This palm of a see-through teaching hand (20 a year, indoors) is held by its last 20 mm and carries five digits that curl upward by 70° at x/y −52.2/45.6, −78.7/15.4, −81.7/−1, −77.1/−17.4 and −71.8/−31.5 mm from mid-wrist, heading 15, 8, 3, 1 and −18° from −x toward +y, each on a 4.8 × 0.8 mm rubber strip held 5 mm deep from 1.45 mm behind its axis, underside 1 mm above the back. A 2 × 0.5 mm strap curls each digit with up to 13 N; its 1 mm thick pull strip (2 mm wide, tail 2.4, head 4.2 × 3.8 with 0.2 mm corner radii) stops at −2/13.6, −12/8.2, −10.5/0.6, −10.5/−9.1 and −11/−16.5 after 18.5, 29, 30, 29 and 27.5 mm, heading −10, −2.5, 0.5, 6.5 and 7° from +x, and must bear a 25 N tug. Thin film bands wrap it at x −59 to −37 and −22 to 1.

Five straps need closed guides and five pull strips need closed gates, so I print the palm in one piece, in tough translucent resin. At 20 a year no mould would pay.

The metacarpals are 3 mm thick, enough for a slot round each rubber strip, and the wrist plate thins to 2 mm to save mass. Links 2.2 mm thick tie the long metacarpals together. A hoop on each one holds the strap down, with its crown 4 mm behind the knuckle to clear the curling digit.

The wrist end is a cuff 4.7 mm thick. Its top stands about 1 mm above the pull strips, so a flat clamp doesn't pinch them. Each gate is 2.6 mm wide: the 2.4 mm tail passes and the head stops. A 25 N tug bears on about 1.2 mm² of shoulder, or 21 MPa at most.

Ahead of each resting head is a notch for the strap. A 0.8 mm bridge closes it, because a pulled palm bows and would let the strap rise out.

The part in FreeCAD (millimetres):

```python
"""Palm."""

import math
import FreeCAD as App
import Part
from FreeCAD import Vector

BONE_T = 3.0
WRIST_T = 2.0
RAMP, RAMP_L = (-55, 0, 14), 8  # where the metacarpals begin to run down into the thinner wrist plate: x, y, degrees
EDGE_R = 1.0

# the knuckles' wide neck
NECK_W = 4.8
NECK_FREE = 2.9  # the length that bends
NECK_CURL = 70  # the joint's range
TONGUE_L = 5.0  # in the bone behind
TONGUE_EYE = 2.0  # the hole in the middle of each tongue
TONGUE_CORNER = 1.6  # radius of a tongue's corners, its lead-in
NECK_T, NECK_Z = 0.8, 1.0  # thickness, and height of the underside
HEEL_T = 0.6  # under each neck and 0.4 clear of it the bones butt, and keep a loaded digit from folding backward
NOSE_T = 0.6  # over each neck two bevelled noses meet at full curl
JOINT_W, JOINT_OVER = 16, 3  # reach of the cut that shapes a bone's end, across it and past it
GLUE_GAP, EDGE_GAP = 0.2, 0.1  # on each broad face and behind the tongue; at each edge
VENT_D, VENT_ASIDE = 0.8, 0.8  # at the slot's blind end
LIP_L = 0.4  # a lip in the roof at the mouth dams the glue, and bears the curling neck so that the bond is not peeled
PIP_AT, PIP_IN, PIP_R = 2.0, 0.45, 0.5  # two pips on the floor keep the gap: from the mouth, from the tongue's edges, radius
SLOT_TILT = 4  # both slots rise inward, so lips and pips bend the neck by about 5 degrees and it presses the open digit onto its heels
TENDON_W, TENDON_T = 2.0, 0.5
ARCH_D = 2.0
MEDIUM, LARGE = 6.4, 7.2  # spans between the feet
ARCH_ROOM = TENDON_W + 0.4  # a twisted tendon still passes
FOOT_Z, FOOT_SWELL = 1.7, 0.2  # each leg ends in a lump within the bone's thickness
STRAND_T = 1.0
TAIL_W = 2.4
HEAD_L = 3.8
HEAD_W = 4.2
CUFF = [(0, 16.3, 1), (1, -16.9, 1), (-17, -23.2, 2), (-20.6, -22, 1), (-20, 13.2, 0.8), (-26.4, 14.4, 1), (-25.2, 21.1, 1), (-19.3, 20.1, 6)]
CUFF_T, CUFF_EDGE_R = 4.7, 0.6  # a head and its loop pass under the band
LANE_Z, LANE_PLAY = WRIST_T + TENDON_T + 0.1, 0.3  # the lower leg of the tendon's loop passes under the head
GATE_W, GATE_L = TAIL_W + 0.2, 15  # the tail is threaded through it
FUNNEL_L, FUNNEL_PLAY, FUNNEL_FLARE = 11, 0.8, 4  # it leads a finger's head into the cuff
STRAND_LIFT = 0.05
FAIRLEAD_L, FAIRLEAD_W, FAIRLEAD_R = 1.8, 6.4, 0.5
FAIRLEAD_T = BONE_T + ARCH_ROOM - 0.2  # just under the band
NOTCH_R, NOTCH_TURN = 3, 50  # its flanks curve apart toward the finger, by so many degrees
BRIDGE_L, BRIDGE_W, BRIDGE_Z = 1.6, 5.2, WRIST_T + ARCH_ROOM  # a twisted tendon passes under it

HOLLOW_DEPTH, HOLLOW_COVE_R = 0.4, 0.8
HOLLOWS = [
    [(-31.5, 11.5, 2), (-21.5, 11.5, 2), (-21.5, -0.5, 2), (-32, -0.8, 2)],
    [(-37.2, -10, 2), (-22, -8.5, 2), (-22, -19.3, 2), (-27, -21, 10), (-36.3, -25, 1.7)],
    [(-36, 20.3, 1.5), (-32, 26.5, 1.5), (-26.5, 19.5, 1.2)],
]
RIDGE = [(-35.6, -25.2, 0.7), (-27, -21.6, 10), (-19, -21, 0.6), (-19, -23.2, 0.6), (-27.3, -26.7, 7), (-32.3, -24.8, 3), (-35, -26.8, 0.7)]
RIDGE_T, RIDGE_EDGE_R = 2.5, 0.4
SEAM = [(-29.5, 10.5), (-37, 14), (-36.5, -5), (-35, -11)]
SEAM_TURN_R, SEAM_D, SEAM_DEPTH = 1.5, 1.6, 0.3
HEAD_OVER = 1.2  # a head's corners lie this far past its knuckle, where it is cut back to the joint
PALM_RIM = [
    (-2, 15.9, 2), (-20.5, 20.1, 6), (-30.5, 27.5, 30), (-38.5, 36, 20), (-41, 41.5, 10), (-45.1, 47.3, 4),  # thumb's edge
    ("thumb", 3.3, 1.5), ("thumb", -3.2, 1.5),
    (-51.4, 38.8, 10), (-46, 27, 30), (-41, 20.5, 12), (-35.8, 18.2, 1), (-38.6, 15.2, 1), (-42, 16.8, 5), (-62, 17.8, 100),  # thumb's web
    ("index", 3.3, 2.2), ("index", -3.2, 2.2),
    (-58, 7, 40), (-48, 6.2, 30), (-39.5, 7.2, 1), (-39.3, 2.8, 1), (-59, 2.8, 100), (-76, 3.3, 20),
    ("middle", 3.3, 2.5), ("middle", -3.8, 3),
    (-58, -7.4, 60), (-39, -7.3, 0.9), (-39, -9.5, 0.9), (-49, -9.6, 60), (-69, -12.2, 30),
    ("ring", 3.2, 3), ("ring", -3.7, 3),
    (-67, -21.2, 60), (-57, -20.5, 60), (-39.5, -18.2, 0.9), (-39.2, -20.6, 0.9), (-52, -22.2, 60), (-67.5, -25.4, 12),
    ("little", 3.5, 2.5), ("little", -3.3, 2.5),
    (-56, -31.4, 20), (-35.5, -27.5, 3), (-32.3, -25.3, 3), (-27.4, -27.2, 8), (-17.5, -23, 20), (-1, -16.8, 2),  # little finger's edge
]
KNUCKLE_ARCH_FEET, KNUCKLE_ARCH_AHEAD = 6.2, 2.2  # feet behind the knuckle, crown ahead of the feet
LINKS = [
    [(-74.2, 12.5), (-76, 1.5)],
    [(-72, -4), (-68.6, -14)],
    [(-67.8, -19.5), (-67.2, -27)],
    [(-50.2, 40), (-51.8, 34), (-53, 27.2), (-63.6, 16.4)],
]
LINK_W, LINK_TURN_R = 2.8, 8
LINK_T = 2.2

# knuckle: x, y, degrees from -x toward the thumb
# arch, on the metacarpal: span, toward the thumb, degrees
# lane: x and y of its rear wall, degrees from +x
# stroke: what the full curl takes up (18 to 19 mm, the thumb 12) and the tendon's stretch at the working pull
DIGITS = {
    "thumb": dict(knuckle=(-52.2, 45.6, 15), arch=(LARGE, -2.6, 40), lane=(-2, 13.6, -10), stroke=18.5),
    "index": dict(knuckle=(-78.7, 15.4, 8), arch=(MEDIUM, -0.1, 7), lane=(-12, 8.2, -2.5), stroke=29),
    "middle": dict(knuckle=(-81.7, -1, 3), arch=(LARGE, 0, 3), lane=(-10.5, 0.6, 0.5), stroke=30),
    "ring": dict(knuckle=(-77.1, -17.4, 1), arch=(LARGE, 0.5, 0), lane=(-10.5, -9.1, 6.5), stroke=29),
    "little": dict(knuckle=(-71.8, -31.5, -18), arch=(LARGE, 0.3, -16), lane=(-11, -16.5, 7), stroke=27.5),
}
FINGERS = [name for name in DIGITS if name != "thumb"]


def axis_z():
    """A neck bends in an arc. Turned about this height, a bone lies where that arc puts it, both open and at full curl."""
    half, bent = math.radians(NECK_CURL / 2), math.radians(NECK_CURL + 2 * SLOT_TILT)
    rise = NECK_FREE * (math.sin(bent / 2) / bent - math.cos(half) / 2) / math.sin(half)
    return NECK_Z + NECK_T / 2 + rise


def bevel(z):
    """The point at this height on the face of a nose, with x into the bone."""
    return (z - axis_z()) * math.tan(math.radians(NECK_CURL / 2)), z


def frame(x, y, degrees):
    """A frame turned about z."""
    return App.Placement(Vector(x, y, 0), App.Rotation(Vector(0, 0, 1), degrees))


def facing(x, y, degrees):
    """A frame on the palm's back whose x points toward the fingertips."""
    return frame(x, y, 180 - degrees)


def placed(shape, place):
    return shape.transformed(place.toMatrix())


def behind_knuckle(digit, behind, toward_thumb):
    point = facing(*DIGITS[digit]["knuckle"]).multVec(Vector(-behind, -toward_thumb, 0))
    return point.x, point.y


def knuckle_arch(digit):
    _, toward_thumb, degrees = DIGITS[digit]["arch"]
    return facing(*behind_knuckle(digit, KNUCKLE_ARCH_FEET, toward_thumb), degrees)


def lane(digit):
    """The frame of a pull strand at rest, on the shoulders of its head."""
    return frame(*DIGITS[digit]["lane"]) * frame(-DIGITS[digit]["stroke"], 0, 0)


def fairlead(digit):
    """The frame of the notch that lies just ahead of the resting head."""
    return lane(digit) * frame(-HEAD_L - STRAND_LIFT - FAIRLEAD_L / 2, 0, 0)


def line(start, end):
    return Part.LineSegment(start, end).toShape()


def arc(start, middle, end):
    return Part.Arc(start, middle, end).toShape()


def bend(before, corner, after, radius):
    """Start, middle and end of the arc that rounds a corner."""
    a, b = (before - corner).normalize(), (after - corner).normalize()
    half = a.getAngle(b) / 2
    reach = radius / math.tan(half)
    middle = corner + (a + b).normalize() * (radius / math.sin(half) - radius)
    return corner + a * reach, middle, corner + b * reach


def rounded(corners):
    """An outline through corners (x, y, radius)."""
    points = [Vector(x, y, 0) for x, y, _ in corners]
    bends = [bend(points[i - 1], points[i], points[(i + 1) % len(points)], corners[i][2]) for i in range(len(points))]
    edges = []
    for i, (start, middle, end) in enumerate(bends):
        edges += [line(bends[i - 1][2], start), arc(start, middle, end)]
    return Part.Face(Part.Wire(edges))


def rounded_path(points, radii):
    """The edges of an open path, with a radius for each inner point."""
    edges, at = [], points[0]
    for i, radius in enumerate(radii):
        start, middle, end = bend(points[i], points[i + 1], points[i + 2], radius)
        edges += [line(at, start), arc(start, middle, end)]
        at = end
    return edges + [line(at, points[-1])]


def palm_outline():
    return rounded([(*behind_knuckle(a, -HEAD_OVER, b), r) if a in DIGITS else (a, b, r) for a, b, r in PALM_RIM])


def link_outline(points):
    """A band along a path, with round ends: up its right side and back down the other."""
    r, edges = LINK_W / 2, []
    points = [Vector(x, y, 0) for x, y in points]
    for way in (points, points[::-1]):
        along = [(b - a).normalize() for a, b in zip(way, way[1:])]
        right = [Vector(d.y, -d.x, 0) for d in along]
        corners, radii = [way[0] + right[0] * r], []
        for i in range(1, len(way) - 1):
            m, n = right[i - 1], right[i]
            corners.append(way[i] + (m + n) * (r / (1 + m.dot(n))))
            turns_left = along[i - 1].cross(along[i]).z > 0
            radii.append(LINK_TURN_R + r if turns_left else LINK_TURN_R - r)
        corners.append(way[-1] + right[-1] * r)
        edges += rounded_path(corners, radii)
        edges.append(arc(corners[-1], way[-1] + along[-1] * r, way[-1] - right[-1] * r))
    return Part.Face(Part.Wire(edges))


def seam_path():
    return rounded_path([Vector(x, y, 0) for x, y in SEAM], [SEAM_TURN_R] * (len(SEAM) - 2))


def cord(edges, d):
    """A round section along a path."""
    first = edges[0]
    start, tangent = first.valueAt(first.FirstParameter), first.tangentAt(first.FirstParameter)
    section = Part.Wire([Part.Circle(start, tangent, d / 2).toShape()])
    return Part.Wire(edges).makePipeShell([section], True, False)


def slab(outline, thickness, edge_r=EDGE_R):
    block = outline.extrude(Vector(0, 0, thickness))
    return block.makeFillet(edge_r, [e for e in block.Edges if e.CenterOfMass.z > thickness - 0.01])


def profile(points, width):
    """An outline through points (x, z), extruded evenly to both sides."""
    corners = [Vector(x, -width / 2, z) for x, z in points]
    return Part.Face(Part.makePolygon(corners + corners[:1])).extrude(Vector(0, width, 0))


def arch(span):
    """Two legs and a half round in a leaning plane, with a lump at each foot."""
    side, foot = Vector(0, span / 2, 0), Vector(0, 0, FOOT_Z)
    crown = Vector(KNUCKLE_ARCH_AHEAD, 0, BONE_T + ARCH_ROOM + ARCH_D / 2)
    knee = crown - (crown - foot).normalize() * (span / 2)
    hoop = cord([
        line(foot - side, knee - side),
        arc(knee - side, crown, knee + side),
        line(knee + side, foot + side),
    ], ARCH_D)
    lumps = [Part.makeSphere(ARCH_D / 2 + FOOT_SWELL, point) for point in (foot - side, foot + side)]
    return hoop.fuse(lumps).removeSplitter()


def slot():
    """The room for one tongue and its glue, from the mouth inward, with its port and vent."""
    def floor(x, above=0):
        return x, NECK_Z - GLUE_GAP + x * math.tan(math.radians(SLOT_TILT)) + above

    depth, lip, roof = TONGUE_L + GLUE_GAP, GLUE_GAP + NECK_T, 2 * GLUE_GAP + NECK_T
    room = profile([floor(0), floor(depth), floor(depth, roof), floor(LIP_L, roof), floor(LIP_L, lip), floor(0, lip)],
                   NECK_W + 2 * EDGE_GAP)
    corners = [e for e in room.Edges if e.CenterOfMass.x > depth - 0.01 and abs(e.CenterOfMass.y) > 1]
    room = room.makeFillet(TONGUE_CORNER + EDGE_GAP, corners)
    pip_y, pip_z = NECK_W / 2 - PIP_IN, floor(PIP_AT, GLUE_GAP - PIP_R)[1]
    room = room.cut([Part.makeSphere(PIP_R, Vector(PIP_AT, y, pip_z)) for y in (-pip_y, pip_y)])
    holes = [Part.makeCylinder(d / 2, floor(x, lip)[1], Vector(x, y, 0))
             for x, y, d in ((TONGUE_L / 2, 0, TONGUE_EYE), (depth, VENT_ASIDE, VENT_D))]
    return room.fuse(holes).removeSplitter()


def joint_end():
    """What is cut from a bone's end, with x into the bone: heel, relief, room for the neck to bend and nose, which lead into the slot."""
    mouth, sill, top = NECK_FREE / 2, NECK_Z - GLUE_GAP, BONE_T + ARCH_D
    end = profile([(-JOINT_OVER, 0), (0, 0), (0, HEEL_T), (mouth - (sill - HEEL_T), HEEL_T), (mouth, sill), (mouth, NECK_Z + NECK_T),
                   bevel(BONE_T - NOSE_T), bevel(BONE_T), (bevel(BONE_T)[0], top), (-JOINT_OVER, top)], JOINT_W)
    return end.fuse(slot().translated(Vector(mouth, 0, 0))).removeSplitter()


def hollow(corners):
    block = rounded(corners).extrude(Vector(0, 0, WRIST_T))
    return block.makeFillet(HOLLOW_COVE_R, [e for e in block.Edges if e.CenterOfMass.z < 0.01])


def lane_cut(stroke):
    """The way of a head, the strand's closed gate behind it, and the tendon's groove and flared notch ahead of it."""
    front, head_w, half = -HEAD_L - STRAND_LIFT, HEAD_W + LANE_PLAY, GATE_W / 2
    way = Part.makeBox(stroke - front, head_w, CUFF_T, Vector(front, -head_w / 2, LANE_Z))
    gate = Part.makeBox(GATE_L, GATE_W, STRAND_T + LANE_PLAY, Vector(stroke, -half, LANE_Z))

    def flank(side):
        turns = [math.radians(degrees) for degrees in (0, NOTCH_TURN / 2, NOTCH_TURN)]
        return [Vector(front - NOTCH_R * math.sin(a), side * (half + NOTCH_R * (1 - math.cos(a))), WRIST_T) for a in turns]

    left, right = flank(1), flank(-1)
    rear_right, rear_left = Vector(stroke, -half, WRIST_T), Vector(stroke, half, WRIST_T)
    notch = Part.Face(Part.Wire([
        arc(*left),
        line(left[2], right[2]),
        arc(*right[::-1]),
        line(right[0], rear_right),
        line(rear_right, rear_left),
        line(rear_left, left[0]),
    ])).extrude(Vector(0, 0, CUFF_T))
    return way.fuse([gate, notch]).removeSplitter()


def funnel(stroke):
    """The end of a finger's lane, which opens from the rear wall to the front of the cuff."""
    narrow = (HEAD_W + FUNNEL_PLAY) / 2
    wide = narrow + FUNNEL_L * math.tan(math.radians(FUNNEL_FLARE))
    corners = [Vector(x, y, WRIST_T) for x, y in
               ((stroke, -narrow), (stroke, narrow), (stroke - FUNNEL_L, wide), (stroke - FUNNEL_L, -wide))]
    return Part.Face(Part.makePolygon(corners + corners[:1])).extrude(Vector(0, 0, CUFF_T))


def bridge():
    """A flat bar across the top of a notch, with round edges for the tendon to run on."""
    r = (FAIRLEAD_T - BRIDGE_Z) / 2
    x, y, z = BRIDGE_L / 2 - r, -BRIDGE_W / 2, BRIDGE_Z + r
    outline = Part.Wire([
        line(Vector(-x, y, z - r), Vector(x, y, z - r)),
        arc(Vector(x, y, z - r), Vector(x + r, y, z), Vector(x, y, z + r)),
        line(Vector(x, y, z + r), Vector(-x, y, z + r)),
        arc(Vector(-x, y, z + r), Vector(-x - r, y, z), Vector(-x, y, z - r)),
    ])
    return Part.Face(outline).extrude(Vector(0, BRIDGE_W, 0))


def palm_plate():
    """Thick at the metacarpals, thin at the wrist, with a smooth ramp between and a rounded edge all round."""
    outline = palm_outline()
    reach = outline.BoundBox.DiagonalLength
    run, drop = RAMP_L / 2, (BONE_T - WRIST_T) / 2
    ramp_r = (run ** 2 + drop ** 2) / (2 * drop)
    half_turn = math.asin(run / ramp_r) / 2
    dx, dz = ramp_r * math.sin(half_turn), ramp_r * (1 - math.cos(half_turn))

    def at(x, z):
        return Vector(x, -reach, z)

    half_way = at(-run, BONE_T - drop)
    above = Part.Wire([
        arc(at(0, BONE_T), at(-dx, BONE_T - dz), half_way),
        arc(half_way, at(-RAMP_L + dx, WRIST_T + dz), at(-RAMP_L, WRIST_T)),
        line(at(-RAMP_L, WRIST_T), at(-reach, WRIST_T)),
        line(at(-reach, WRIST_T), at(-reach, 2 * BONE_T)),
        line(at(-reach, 2 * BONE_T), at(0, 2 * BONE_T)),
        line(at(0, 2 * BONE_T), at(0, BONE_T)),
    ])
    above = Part.Face(above).extrude(Vector(0, 2 * reach, 0))
    body = outline.extrude(Vector(0, 0, BONE_T)).cut(placed(above, facing(*RAMP)))
    walls = [face for face in body.Faces if face.BoundBox.ZLength > EDGE_R]
    return body.makeFillet(EDGE_R, [edge for wall in walls for edge in wall.Edges if edge.BoundBox.ZMin > EDGE_R])


def cuff():
    """The cuff and the four fairleads, with the five lanes cut through them and a bridge over each notch."""
    block, bar = slab(rounded(CUFF), CUFF_T, CUFF_EDGE_R), bridge()
    lanes = [placed(lane_cut(digit["stroke"]), lane(name)) for name, digit in DIGITS.items()]
    funnels = [placed(funnel(DIGITS[name]["stroke"]), lane(name)) for name in FINGERS]
    x, y = FAIRLEAD_L / 2, FAIRLEAD_W / 2
    post = rounded([(a, b, FAIRLEAD_R) for a, b in ((-x, -y), (x, -y), (x, y), (-x, y))]).extrude(Vector(0, 0, FAIRLEAD_T))
    body = block.fuse([placed(post, fairlead(name)) for name in FINGERS]).removeSplitter()
    body = body.cut(lanes).cut(funnels)
    return body.fuse([placed(bar, fairlead(name)) for name in DIGITS]).removeSplitter()


plate, wrist, knuckle_end = palm_plate(), cuff(), joint_end()
links, ridge = [slab(link_outline(points), LINK_T) for points in LINKS], slab(rounded(RIDGE), RIDGE_T, RIDGE_EDGE_R)
hollows, seam = [hollow(corners) for corners in HOLLOWS], cord(seam_path(), SEAM_D)
arches = [placed(arch(digit["arch"][0]), knuckle_arch(name)) for name, digit in DIGITS.items()]

part = plate.fuse(links).removeSplitter()
part = part.cut([shape.translated(Vector(0, 0, WRIST_T - HOLLOW_DEPTH)) for shape in hollows])
part = part.cut(seam.translated(Vector(0, 0, WRIST_T - SEAM_DEPTH + SEAM_D / 2)))
part = part.fuse(ridge).removeSplitter()
part = part.fuse(wrist).removeSplitter()
part = part.fuse(arches).removeSplitter()
part = part.cut([placed(knuckle_end, facing(*digit["knuckle"]) * frame(0, 0, 180)) for digit in DIGITS.values()])

result = part
Part.show(result)
```
